A box behind a robot's foot holds its plugs and a small circuit board. This part is the box's front and both sides. Datum: slewing axis at the foot's underside, which a plate holds 25 above the floor, y rearward, z up (mm).
- Foot: face y 360; M8 at x ±100, z 62/142; cables enter through 136×84 at z 85.
- Top, bottom and rear frame are 3 thick; the frame's outside is x −337 to 297, z 20 to 502, y 680.
- Right side (x 297): three sockets, y 630, z 110/250/390; 36×86 openings, M4 on 32×103.
- Left side (x −337): door; M5 at y 382/520/658, z 42/188/334/480 round the rim, through a 28 wide gasket.
- Front, x/z: M3 standoffs −100, 20/300, 360 and 140, 240/215; M4 standoffs ±82/53, 77, 93, 117; earth studs 190/62, −170/70, −235/70; air union −215/250.
- Splash-tight; 1,500 a year.

Three walls from one blank need only two bends and leave no seam at the front corners. I take S235 sheet, because it welds readily, and 3 mm, because the seams to top, bottom and frame then join equal thicknesses.

The sides stop at y 677, so that the frame's 3 mm brings the box to 680. Every opening is cut by laser in the flat blank.

An M5 thread cut in 3 mm would have fewer than four turns. The socket and door screws therefore get self-clinching nuts, in holes of 5.4 and 6.4 mm, and the board, earth bar and cable entry get pressed standoffs.

The doorway is 248 × 410 mm. That leaves a 36 mm rim, wide enough for the 28 mm gasket with the screws along its middle. The cable opening has 26 mm corners.

CAD program (CadQuery, mm):

```python
"""Cabinet."""

import cadquery as cq

CLEAR = {3: 3.4, 4: 4.5, 5: 5.5, 6: 6.6, 8: 9, 10: 11, 12: 13.5, 16: 17.5, 20: 22}
NECK_Y = 360
NECK_HOLE_Z = 85
CABINET_T = 3
CABINET_X = (-337, 297)
CABINET_Z = (20, 502)
CABINET_DEPTH = 320
DOOR_RIM = 36
DOOR_GASKET_W = 28
ENTRY_WINDOW = (136, 84)
ENTRY_STANDOFF = (7.1, 8)
ENTRY_SCREWS = [(x, z) for x in (-82, 82) for z in (8, 32)]
SOCKET_Z, SOCKET_CUT, SOCKET_PITCH = {"Power socket": 110, "Wrist socket": 250, "Signal socket": 390}, (36, 86), (32, 103)  # size 16 B
SOCKET_Y = 630
EARTH_BAR_AT = (190, 215)
EARTH_BAR_PITCH = 100
BOARD_AT = (-40, 330)
BOARD_PITCH = (120, 60)
EARTH_AT = {"cabinet": (190, 62), "lid strap": (-170, 70), "door strap": (-235, 70)}
AIR_INLET_AT = (-215, 250)


def grid(centre, pitch):
    return [(centre[0] + i * pitch[0] / 2, centre[1] + j * pitch[1] / 2) for i in (-1, 1) for j in (-1, 1)]


CABINET_SCREWS = grid((0, NECK_HOLE_Z + 17), (200, 80))


def rim_screws(middle, size, inset, counts):
    """Screws evenly spaced round the rim of a cover."""
    return [tuple(m + (n / (count - 1) - 0.5) * (side - 2 * inset) for m, n, count, side in zip(middle, (i, j), counts, size))
            for i in range(counts[0]) for j in range(counts[1]) if i in (0, counts[0] - 1) or j in (0, counts[1] - 1)]


CABINET_BACK = NECK_Y + CABINET_DEPTH
DOOR_MIDDLE, DOOR_SIZE = (NECK_Y + CABINET_DEPTH / 2, sum(CABINET_Z) / 2), (CABINET_DEPTH, CABINET_Z[1] - CABINET_Z[0])
DOOR_SCREWS = rim_screws(DOOR_MIDDLE, DOOR_SIZE, DOOR_RIM - DOOR_GASKET_W / 2, (3, 4))
SOCKET_SCREWS = [p for z in SOCKET_Z.values() for p in grid((SOCKET_Y, z), SOCKET_PITCH)]
EARTH_BAR_SCREWS = [(EARTH_BAR_AT[0] + s * EARTH_BAR_PITCH / 2, EARTH_BAR_AT[1]) for s in (-1, 1)]
STANDOFFS = grid(BOARD_AT, BOARD_PITCH) + EARTH_BAR_SCREWS
ENTRY_STANDOFFS = [(x, NECK_HOLE_Z + s * z) for x, z in ENTRY_SCREWS for s in (-1, 1)]
CLINCH, STANDOFF_HOLE, STUD_HOLE, BULKHEAD_D = {4: (5.4, 7.9), 5: (6.4, 8.7)}, 4.2, 5, 14  # a clinch nut's hole and outside


def make_cabinet():
    (x0, x1), rim = CABINET_X, CABINET_BACK - CABINET_T
    width, depth, height = x1 - x0, rim - NECK_Y, CABINET_Z[1] - CABINET_Z[0]
    front = cq.Workplane("XZ", origin=(0, NECK_Y, 0))
    socket_side = cq.Workplane("YZ", origin=(x1, 0, 0))
    door_side = cq.Workplane("YZ", origin=(x0, 0, 0))

    # bent sheet, open at the back, top and bottom
    inside = (
        cq.Workplane("XY", origin=(x0 + CABINET_T, NECK_Y + CABINET_T, CABINET_Z[0]))
        .box(width - 2 * CABINET_T, depth, height, centered=False)
        .edges("|Z and <Y").fillet(CABINET_T)
    )
    cabinet = (
        cq.Workplane("XY", origin=(x0, NECK_Y, CABINET_Z[0]))
        .box(width, depth, height, centered=False)
        .edges("|Z and <Y").fillet(2 * CABINET_T)
        .cut(inside)
    )

    # front
    window = front.center(0, NECK_HOLE_Z).rect(*ENTRY_WINDOW).extrude(-CABINET_T).edges("|Y").fillet(26)
    cabinet = cabinet.cut(window)
    for points, d in (
        (CABINET_SCREWS, CLEAR[8]),
        (STANDOFFS, STANDOFF_HOLE),
        (ENTRY_STANDOFFS, ENTRY_STANDOFF[0]),
        (list(EARTH_AT.values()), STUD_HOLE),
        ([AIR_INLET_AT], BULKHEAD_D + 0.4),
    ):
        cabinet = cabinet.cut(front.pushPoints(points).circle(d / 2).extrude(-CABINET_T))

    # sockets
    for z in SOCKET_Z.values():
        socket = socket_side.center(SOCKET_Y, z).rect(*SOCKET_CUT).extrude(-CABINET_T).edges("|X").fillet(2)
        cabinet = cabinet.cut(socket)
    cabinet = cabinet.cut(socket_side.pushPoints(SOCKET_SCREWS).circle(CLINCH[4][0] / 2).extrude(-CABINET_T))

    # door
    doorway = (
        door_side.center(*DOOR_MIDDLE)
        .rect(*[size - 2 * DOOR_RIM for size in DOOR_SIZE])
        .extrude(CABINET_T)
        .edges("|X").fillet(8)
    )
    return cabinet.cut(doorway).cut(door_side.pushPoints(DOOR_SCREWS).circle(CLINCH[5][0] / 2).extrude(CABINET_T))


result = make_cabinet()
```
